Two of the drone's arms carry a hanging antenna, and each needs something to hold it to the arm.

The arm is a carbon tube, 50 mm outside and 46 mm inside, with a free end over which parts can be slid. Measure from the tube's axis. Directly below, the tube has a 6 mm hole for the antenna's 2 mm lead. The antenna has a hollow M6 stud 7 mm long, with the lead coming out of its end, a 13 mm shoulder, a length of 166 mm and a mass of 28 g. It must point straight down, in line with the hole.

It lives in the rotors' wash, in rain and vibration, and the arm folds down for transport. The tube may not be drilled again or dented. Yearly need: 80.

With only 28 g to carry, the real demand is an even grip on a 2 mm carbon wall. So this is a closed ring with one slit rather than a screw bearing on the tube. It is milled from 6061 and anodised.

The bore is 50.04 mm, so it slides on from the free end and closes almost without bending. The ring's wall is 3.5 mm and its width 16 mm. Ears at one side, parted by a 2 mm slit, take one M4 screw 35 mm from the axis. The lower half is drilled clear and the upper half is threaded.

Below, a foot 14 mm wide ends 40 mm from the axis, with a flat that seats the 13 mm shoulder. Its M6 thread runs right through into the bore, so the lead passes from the hollow stud into the tube's hole without coming outside.

The model, in build123d:

```python
"""Antenna clamp."""

from functools import cache
from math import hypot
from build123d import *

CLEAR = {3: 3.4, 4: 4.5, 5: 5.5, 6: 6.6, 8: 8.5}
CLAMP_PLAY = 0.04
TUBE_D = 50
CLIP_W = 16
CLIP_D = 57
CLIP_BOSS = 40
UP = (0, 0, 1)
DOWN = (0, 0, -1)
UNDER = (Align.CENTER, Align.CENTER, Align.MAX)


def at(x, y, z, way=UP):
    """A place whose z points out of the work, toward a screw's head."""
    return Plane((x, y, z), z_dir=way).location


def drill(d, depth, *places):
    with Locations(*places):
        Cylinder(d / 2, depth, align=UNDER, mode=Mode.SUBTRACT)


CLIP_EAR, CLIP_SLIT, CLIP_SCREW_Y = (12, 41), 2, 35


@cache
def make_antenna_clamp():
    with BuildPart() as clamp:
        with BuildSketch(Plane.YZ) as ring:
            Circle(CLIP_D / 2)
            Rectangle(14, CLIP_BOSS, align=(Align.CENTER, Align.MAX))
            Rectangle(CLIP_EAR[1], CLIP_EAR[0], align=(Align.MIN, Align.CENTER))
            fillet([v for v in ring.vertices() if abs(hypot(v.X, v.Y) - CLIP_D / 2) < 0.01 and v.X > -20], 3.5)
            Circle((TUBE_D + CLAMP_PLAY) / 2, mode=Mode.SUBTRACT)
            Rectangle(CLIP_EAR[1], CLIP_SLIT, align=(Align.MIN, Align.CENTER), mode=Mode.SUBTRACT)
        extrude(amount=CLIP_W / 2, both=True)
        drill(6, CLIP_BOSS, at(0, 0, -CLIP_BOSS, DOWN))
        drill(4, CLIP_EAR[0], at(0, CLIP_SCREW_Y, -CLIP_EAR[0] / 2, DOWN))
        drill(CLEAR[4], CLIP_EAR[0] / 2, at(0, CLIP_SCREW_Y, -CLIP_EAR[0] / 2, DOWN))
    return clamp.part


result = make_antenna_clamp()
```
